- Last intermediate gear of a miniature servo, turning free on a fixed 1.2 mm hardened pin. It drives the output.
- Zero height is the underside of its larger toothing.
- Input: 10-tooth pinion, module 0.2, 20 degrees, shift +0.35, teeth thinned by 0.0075 mm, 4.2 mm away, from -0.25 to 1.44. Reduction 3.2:1, total backlash 0.015 mm.
- Output: 24-tooth wheel, module 0.25, shift -0.3, teeth thickened by 0.02 mm, 4.5 mm away on the other side, from 1.5 to 3.4, floating 0.05 each way. Reduction 2:1, backlash 0.015 mm. It is lowered in from above.
- Thrust faces at -0.06 and 3.5. The upper one is fixed. The lower one is the end of the second gear, which turns on the same pin and can itself sink by 0.06.
- Side walls 3.47 mm from the axis; above 2.5, a bore of 3.9 mm.
- At stall: 0.077 N m, with 47 N on the output teeth. About 300 rpm at most.
- Low mass matters: it flies.
- 30,000 a year.

With 47 N on teeth of module 0.25, this gear needs hardened steel: 42CrMo4 at 52 HRC. Metal injection moulding makes wheel and pinion in one piece, with no run-out needed between them.

- 32 teeth at module 0.2 give the 3.2:1 input. The wheel is 6.66 mm across and clears the side walls by 0.14 mm.
- The pinion has 12 teeth, thinned by 0.035 mm. Of that, 0.02 makes room for the output wheel's thicker teeth and 0.015 is backlash.
- The wheel's face is 1.3 mm. Underneath it is cored to a 0.5 mm web between hub and rim, which saves mass and keeps the wall even for moulding.
- A height of 3.44 mm leaves 0.06 mm at each thrust face.
- The bore is 1.21 mm, 0.01 over the pin. Under the pinion's roots 0.66 mm of metal remains.
- Chamfered upper tooth ends lead the output wheel in.

The part in FreeCAD (millimetres):

```python
"""Fourth gear."""

import math
import FreeCAD as App
import Part
from FreeCAD import Vector

ROOF = 0.7
LOBE_H = 7.1
PRESSURE_ANGLE, ROOT_FILLET = 20, 0.3  # the fillet in modules
SLOW_BACKLASH = 0.015
TOOTH_TRADE = 0.02  # the last pinion gives this much of its teeth's thickness to the output wheel: both roots then bear 430 MPa, stalled on 6 V


class Teeth:
    def __init__(self, module, count, shift, thinning=0, addendum=1):
        self.module, self.count, self.shift = module, count, shift
        self.thinning, self.addendum = thinning, addendum


WHEEL_4 = Teeth(0.2, 32, -0.35, SLOW_BACKLASH / 2)
PINION_4, OUTPUT_WHEEL = Teeth(0.25, 12, 0.3, SLOW_BACKLASH + TOOTH_TRADE), Teeth(0.25, 24, -0.3, -TOOTH_TRADE, 0.9)


def centres(pinion, wheel):
    return pinion.module * (pinion.count + wheel.count) / 2


OUTPUT_X = -5.95
PIN_A_X = OUTPUT_X + centres(PINION_4, OUTPUT_WHEEL)
END_PLAY, BORE_PLAY, BORE_LEAD_IN = 0.06, 0.01, 0.1  # end play at each of a pin's three thrust faces; the bores are sized to their play
WHEEL_ZS = (-1.15, -0.4, 0.4, 1.35)  # undersides of the servo's four intermediate wheels, this gear's last; heights here and in PIN_A count from the case's upper seam


class Pin:
    def __init__(self, x, d, length, foot, floor, ceiling, roof, boss_d, boss_h, press):
        self.x, self.d, self.length, self.foot, self.floor = x, d, length, foot, floor
        self.ceiling, self.roof, self.boss_d, self.boss_h, self.press = ceiling, roof, boss_d, boss_h, press


PIN_A = Pin(PIN_A_X, 1.2, 10, -2.6, WHEEL_ZS[1] - END_PLAY, 4.85, LOBE_H - ROOF, 1.9, 8.0, 0.04)


class Gear:
    def __init__(self, wheel, pinion, pin, z, face, web, height, driver, follower):
        self.wheel, self.pinion, self.pin, self.z = wheel, pinion, pin, z
        self.face, self.web, self.height = face, web, height
        self.driver, self.follower = driver, follower


GEAR_4 = Gear(WHEEL_4, PINION_4, PIN_A, WHEEL_ZS[3], 1.3, 0.5, PIN_A.ceiling - WHEEL_ZS[3] - END_PLAY, 0, 180)
GEAR_HUB_D, GEAR_RIM = 2.4, 0.5


def polar(r, degrees):
    a = math.radians(degrees)
    return Vector(r * math.cos(a), r * math.sin(a), 0)


def tip_radius(teeth):
    return teeth.module * (teeth.count / 2 + teeth.addendum + teeth.shift)


def root_radius(teeth):
    return teeth.module * (teeth.count / 2 - 1.25 + teeth.shift)


def arc(a, b, c):
    return Part.Arc(a, b, c).toShape()


def spline(points):
    curve = Part.BSplineCurve()
    curve.interpolate(points)
    return curve.toShape()


def gear_outline(teeth, tooth_at):
    """An involute spur gear with rounded roots, and a tooth at that angle."""
    pressure = math.radians(PRESSURE_ANGLE)
    pitch_r, tip, root = teeth.module * teeth.count / 2, tip_radius(teeth), root_radius(teeth)
    base = pitch_r * math.cos(pressure)
    thickness = teeth.module * (math.pi / 2 + 2 * teeth.shift * math.tan(pressure)) - teeth.thinning

    def half(r):
        at = math.acos(min(1, base / r))
        return math.degrees(thickness / (2 * pitch_r) + math.tan(pressure) - pressure - math.tan(at) + at)

    round_r = ROOT_FILLET * teeth.module
    flank = [(r, half(r)) for r in (root + round_r + (tip - root - round_r) * k / 5 for k in range(6))]
    foot = [(root + round_r * (1 - quarter.y), flank[0][1] + math.degrees(round_r * (1 - quarter.x) / root)) for quarter in (polar(1, a) for a in (0, 45, 90))]
    step, edges = 360 / teeth.count, []
    for middle in (tooth_at + k * step for k in range(teeth.count)):
        rising, falling, before, after = ([polar(r, middle + side * a) for r, a in points] for points in (flank, foot) for side in (-1, 1))
        edges += [arc(*before[::-1]), spline(rising), arc(rising[-1], polar(tip, middle), falling[-1]),
                  spline(falling[::-1]), arc(*after),
                  arc(after[-1], polar(root, middle + step / 2), polar(root, middle + step - foot[-1][1]))]
    return Part.Face(Part.Wire(edges))


def pinion_outline(teeth, gap_at):
    return gear_outline(teeth, gap_at + 180 / teeth.count)


def end_chamfer(radius, z, size):
    """The section that, turned about z, takes a lead-in off the upper ends of teeth."""
    corners = [Vector(radius - size, 0, z), Vector(radius + size, 0, z - 2 * size), Vector(radius + size, 0, z)]
    return Part.Face(Part.makePolygon(corners + corners[:1]))


def rims(part, z, d, x=0):
    """The round edges of that diameter at height z, about the upright line at x."""
    return [e for e in part.Edges if isinstance(e.Curve, Part.Circle)
            and (e.Curve.Center - Vector(x, 0, z)).Length < 0.001 and abs(2 * e.Curve.Radius - d) < 0.06]


gear = GEAR_4

bore = gear.pin.d + BORE_PLAY
part = gear_outline(gear.wheel, gear.driver).extrude(Vector(0, 0, gear.face))
part = part.fuse(pinion_outline(gear.pinion, gear.follower).extrude(Vector(0, 0, gear.height))).removeSplitter()
lead_in = end_chamfer(tip_radius(gear.pinion), gear.height, gear.pinion.module)
part = part.cut(lead_in.revolve(Vector(0, 0, 0), Vector(0, 0, 1), 360))  # leads the next wheel into mesh
if gear.web < gear.face:  # the thick wheels are cored out
    depth = gear.face - gear.web
    core = Part.makeCylinder(root_radius(gear.wheel) - GEAR_RIM, depth)
    part = part.cut(core.cut(Part.makeCylinder(GEAR_HUB_D / 2, depth)))
part = part.cut(Part.makeCylinder(bore / 2, gear.height)).removeSplitter()
part = part.makeChamfer(BORE_LEAD_IN, rims(part, 0, bore) + rims(part, gear.height, bore))

result = part
Part.show(result)
```
